A round green ornament decorates the back of a toy robot's right fist. It sits on a flat seat 14.2 across with a 4.0 hole at its centre, square to the seat, through a wall about 2.2 thick with at least 4 free behind it. The hand is splashed with water and handled by children, who must not be able to pick the ornament off, and one goes on each of 200,000 toys a year.

Fingers need an edge to pull on, so the disc gives them little: it is 12.2 mm across, inside the seat's rim, and domed from 2 mm at the centre to 0.75 at the edge.

It is coloured ABS, cemented. A peg 3.92 mm across leaves 0.08 mm in the hole for the cement. At 4 mm long it passes right through the wall, so the whole depth of the hole is bonded.

A solid peg would draw a sink mark into the dome. It is therefore hollow, with a 1.8 mm bore that leaves walls of about 1.1 mm. The mould's core forms the back and the bore; no slide is needed.

The model, in FreeCAD:

```python
"""Fist disc."""

import math
import FreeCAD as App
import Part
from FreeCAD import Vector

Y = Vector(0, 1, 0)
peg_d, peg_length, cement_gap = 4, 4, 0.08
fist_disc_d = 12.2

d = fist_disc_d

# The domed underside is an arc centred on the axis
rim = Vector(d / 2 - 0.5, -0.75, 0)
bottom = Vector(0, -2, 0)
rise = rim.y - bottom.y
dome_r = (rim.x**2 + rise**2) / (2 * rise)
half = math.asin(rim.x / dome_r) / 2
middle = Vector(dome_r * math.sin(half), bottom.y + dome_r * (1 - math.cos(half)), 0)

outline = Part.makePolygon([bottom, Vector(0, 0, 0), Vector(d / 2, 0, 0), rim])
dome = Part.Arc(rim, middle, bottom).toShape()
profile = Part.Face(Part.Wire(outline.Edges + [dome]))
disc = profile.revolve(Vector(0, 0, 0), Y, 360)

peg = Part.makeCylinder((peg_d - cement_gap) / 2, peg_length + 0.3, Vector(0, -0.3, 0), Y)
bore = Part.makeCylinder((peg_d - 2.2) / 2, peg_length, Vector(0, 0.4, 0), Y)
disc = disc.fuse(peg).removeSplitter().cut(bore)

result = disc
Part.show(result)
```
